A 6.8 kg battery lies lengthwise in a tunnel in the base of a small indoor robot; one of these parts closes each end and keeps it from sliding. Heights are from the floor, widths from the robot's middle plane. The battery's end face is 160 mm wide, from height 74 to 186, with sockets above 173 that must stay free. It presses through a foam pad 100 wide and 30 high, centred at height 128, with up to 200 N in a knock. The tunnel's flanges offer M4 threads at ±92.5, at heights 126 and 160. Also centred at height 128, the outer side carries a motor drive on four M4 screws at 136 x 60 at one end, and a circuit board on four M3 standoffs at 150 x 74 at the other. Rocking levers pass 99 out, up to height 108. We need 600 a year.

Two ends with different loads could mean two parts. One flat plate with both hole patterns does for either end, so I cut a single part from 2 mm DC01 by laser, drill it and powder coat it.

Between screws 185 mm apart, 200 N spread over the 100 mm pad bends it with 200 × (185/4 − 100/8) = 6,750 N mm. Over 86 × 2²/6 = 57 mm³ that is 118 MPa, below the 140 MPa at which the softest DC01 yields.

The plate is 198 wide to reach the flange threads, but only 188 below height 114, which leaves 5 mm to each rocking lever. It ends at height 171, under the battery's sockets. Holes of 5.4 take M4 clinch nuts for the drive, and holes of 4.2 take pressed standoffs for the board, so nothing has to be held from behind. Four 4.5 mm holes pass the flange screws.

The standoffs set the plate's height. Pressed M3 standoffs need 6 mm from the middle of their hole to the edge, or the edge bulges and holds them badly. A plate 84 high would leave them only 5 mm at the upper and lower edges, so it is 86 high, from height 85 to 171, which still leaves the sockets free.

The model, in build123d:

```python
"""End plate. The two clamp the battery between foam pads; the front one carries the servo drive, the rear one the power board.
The origin is the plate's middle, at height 128, on the face toward the battery; y is up, and z points outward."""

from build123d import *

SHEET = 2
CLINCH_D = 5.4
END_W, END_H, END_Z, END_SCREW_X, END_SCREW_ZS = 198, 86, 128, 92.5, (126, 160)  # its height leaves the board's standoffs 6 to the edge
END_WAIST, END_WAIST_Z = 188, 114  # between the rocking levers
SERVO_HOLES = (136, 60)
POWER_BOARD = (160, 84, 150, 74)
LOW = (Align.CENTER, Align.CENTER, Align.MIN)
CUT = Mode.SUBTRACT


def both(x, y):
    return [(-x, y), (x, y)]


def four(dx, dy, x=0, y=0):
    """The corners of a rectangle of those pitches."""
    return [(x + i * dx / 2, y + j * dy / 2) for j in (-1, 1) for i in (-1, 1)]


def rounds(d, z0, z1, places=((0, 0),), mode=Mode.ADD):
    """Upright cylinders at those places."""
    with Locations(*[(x, y, z0) for x, y in places]):
        Cylinder(d / 2, z1 - z0, align=LOW, mode=mode)


def circles(d, places):
    with Locations(*places):
        Circle(d / 2, mode=CUT)


END_HOLES = [p for z in END_SCREW_ZS for p in both(END_SCREW_X, z - END_Z)]
END_CLINCHES = [(CLINCH_D, four(*SERVO_HOLES)), (4.2, four(*POWER_BOARD[2:]))]


def end_flat():
    with BuildSketch() as s:
        Rectangle(END_WAIST, END_H)
        with Locations((0, END_H / 2)):
            Rectangle(END_W, END_Z + END_H / 2 - END_WAIST_Z, align=(Align.CENTER, Align.MAX))
        fillet(s.vertices(), 2)
        circles(4.5, END_HOLES)
    return s.sketch


with BuildPart() as p:
    extrude(end_flat(), SHEET)
    for d, places in END_CLINCHES:
        rounds(d, 0, SHEET, places, CUT)

result = p.part
```
